- Upper housing of the right side-brush gearbox in a robot vacuum. It carries the motor and the upper ends of three pins.
- Datum: brush axis; x forward, y left, z from the floor.
- Motor: 24.4 mm can standing on z 37 at (−11, 6.8), with a 6 mm boss and two M2 holes at radius 8.5, on a line at 132 degrees from x. The screws are 4 long.
- Pins, 2 x 14 steel, held here: (0.9, 17.5) and (0, 0) with tops at z 36.1; (12.8, 6.8) with its top at 35.1.
- Gears: 26.2 mm across on the pins at (0.9, 17.5) and (12.8, 6.8), their upper ends at z 34 and 30.4; 23.2 across on the brush axis, its top at 26.8.
- Base plate below, joint at z 22. Three 2.9 mm screws pass through both at (−14, −11.5), (26, 19.5) and (−16, 28.5).
- A stalled brush gives 9 N at the last teeth. 50,000 a year.

Nothing slides under load on this housing, since the gears turn on steel pins. Plain ABS does, moulded as one open-bottomed cup so that all shaft distances come from one core.

The outline follows the gears: lobes of radius 15.2, 13.8 and 12.8 with their corners blended. Walls of about 1.5 mm leave roughly half a millimetre round the large gears.

The roof is 2 mm thick. The motor stands on it, centred by its boss in a 6.1 mm hole, and a 4 mm screw reaches 2 mm into the can.

Each pin is pressed into a blind hole in a 5 mm boss. The bosses hang down as far as the gears allow, so the second pin and the brush's pin get more than 4 mm of grip. The first has room for only 1.9 mm and relies on the base for its other end.

A 1.6 mm flange with three ears lies on the base, and the mounting screws clamp both.

The model, in build123d:

```python
"""Right brush gear case."""

from math import atan2, cos, degrees, hypot, radians, sin, tan
from build123d import *

WALL = 2
THIN = 1.6
DRAFT = 1
ROUND_DRAFT = 0.7
COVE, SMALL_COVE = 0.8, 0.5  # radii of inside corners: between walls; at the roots of ribs and bosses, and where a mate lies close
LEAD_IN = 0.4  # at the mouths of bores
BIG_HOLE = 3.3
PIN_D = 2
PIN_PRESS = 1.97
MODULE = 0.5
PINION_Z, WHEEL_Z, BRUSH_Z = 13, 51, 45  # teeth
STAGE = MODULE * (PINION_Z + WHEEL_Z) / 2
BRUSH_STAGE = MODULE * (PINION_Z + BRUSH_Z) / 2
FIRST_AT = 3
SECOND_AT = 6.6
PINS_AT = {1: 0.9, 2: 1.9}  # the floors of the gear pins' blind holes, by stage
GEAR_ROOM = 15
GEARBOX_R = 15.2
GEARBOX_WALL = 1.5
END_PLAY = 0.2
MOTOR_BOSS_D = 6
MOTOR_SCREW_R = 8.5
BRUSH_MOTOR_Z, BRUSH_LINKS = 37, (-28, -138, 138)  # the motor's face; directions from the brush to each next shaft
BRUSH_SPLIT_Z = BRUSH_MOTOR_Z - GEAR_ROOM
BRUSH_EARS = [(-14, 11.5), (26, -19.5), (-16, -28.5)]
BRUSH_PIN_AT = PINS_AT[1]


def polar(r, angle):
    return r * cos(radians(angle)), r * sin(radians(angle))


def prism(face, z0, z1, draft=DRAFT):
    """The sketch at z0, extruded to z1 and narrowing by the draft (widening, if that is negative)."""
    way = 1 if z1 > z0 else -1
    solid = Solid.extrude(Pos(0, 0, z0) * face, (0, 0, z1 - z0))
    sides = [f for f in solid.faces() if abs(f.normal_at().Z) < 0.5]
    return solid.draft(sides, Plane((0, 0, z0), z_dir=(0, 0, way)), draft) if draft else solid


def post(x, y, d, z0, z1, draft=DRAFT):
    """A round boss or hole of diameter d at z0."""
    plane, h = Plane((x, y, z0), z_dir=(0, 0, z1 - z0)), abs(z1 - z0)
    return Solid.make_cone(d / 2, d / 2 - h * tan(radians(draft)), h, plane) if draft else Solid.make_cylinder(d / 2, h, plane)


def hole(x, y, d, z0, z1):
    return post(x, y, d, z0, z1, 0)


def lead_in(x, y, d, z, way, size=LEAD_IN):
    """The chamfer at the mouth z of a bore that runs up (1) or down (-1) from there."""
    return post(x, y, d + 2 * size, z, z + way * (size + 0.1), 45)


def eased(solid, z, r=COVE):
    """With its edges at the level z rounded."""
    return solid.fillet(r, solid.edges().filter_by_position(Axis.Z, z - 0.01, z + 0.01))


SIDES = (1, -1)


def brush_shafts():
    """The brush, the second and first compound gears, and the motor."""
    points = [(0, 0)]
    for distance, angle in zip((BRUSH_STAGE, STAGE, STAGE), BRUSH_LINKS):
        dx, dy = polar(distance, angle)
        points.append((points[-1][0] + dx, points[-1][1] + dy))
    return points


def gearbox_plan(shrink=0, ears=False):
    with BuildSketch() as plan:
        for place, r in zip(brush_shafts(), (13.8, GEARBOX_R, GEARBOX_R, 12.8)):
            with Locations(place):
                Circle(r - shrink)
        for amount in (COVE + shrink, -COVE - shrink):  # rounds the corners between the lobes
            offset(amount=amount)
        if ears:
            for x, y in BRUSH_EARS:
                near = min(brush_shafts(), key=lambda p: hypot(p[0] - x, p[1] - y))
                with Locations((x, y)):
                    Circle(3.5)
                with Locations(((x + near[0]) / 2, (y + near[1]) / 2)):
                    Rectangle(hypot(near[0] - x, near[1] - y), 7, rotation=degrees(atan2(near[1] - y, near[0] - x)))
    return plan.face()


def make_brush_case_left():
    _, second, first, motor = brush_shafts()
    roof = BRUSH_MOTOR_Z - WALL
    with BuildPart() as case:
        extrude(Pos(0, 0, BRUSH_SPLIT_Z) * gearbox_plan(ears=True), THIN)
        add(eased(prism(gearbox_plan(0.05), BRUSH_SPLIT_Z + 1, BRUSH_MOTOR_Z, ROUND_DRAFT), BRUSH_MOTOR_Z, COVE + GEARBOX_WALL))
        add(eased(prism(gearbox_plan(GEARBOX_WALL), BRUSH_SPLIT_Z, roof, ROUND_DRAFT), roof), mode=Mode.SUBTRACT)
        for p, end, at in ((first, FIRST_AT - END_PLAY, PINS_AT[1]), (second, SECOND_AT - END_PLAY, PINS_AT[2]), ((0, 0), SECOND_AT - 0.6, BRUSH_PIN_AT)):  # a boss for each pin
            add(post(*p, 5, roof + 1, BRUSH_MOTOR_Z - end))
            fillet(case.edges(Select.NEW), SMALL_COVE)
            add([hole(*p, PIN_PRESS, BRUSH_SPLIT_Z, BRUSH_MOTOR_Z - at), lead_in(*p, PIN_D, BRUSH_MOTOR_Z - end, 1, 0.3)], mode=Mode.SUBTRACT)
        add([*[hole(x, y, BIG_HOLE, BRUSH_SPLIT_Z, BRUSH_SPLIT_Z + THIN) for x, y in BRUSH_EARS],
             hole(*motor, MOTOR_BOSS_D + 0.1, roof, BRUSH_MOTOR_Z),
             *[Pos(*motor) * Rot(0, 0, BRUSH_LINKS[2]) * hole(0, k * MOTOR_SCREW_R, 2.3, roof, BRUSH_MOTOR_Z) for k in SIDES]], mode=Mode.SUBTRACT)
    return case.part


left = make_brush_case_left()

with BuildPart() as right:
    add(left)
    mirror(about=Plane.XZ, mode=Mode.REPLACE)

result = right.part
```
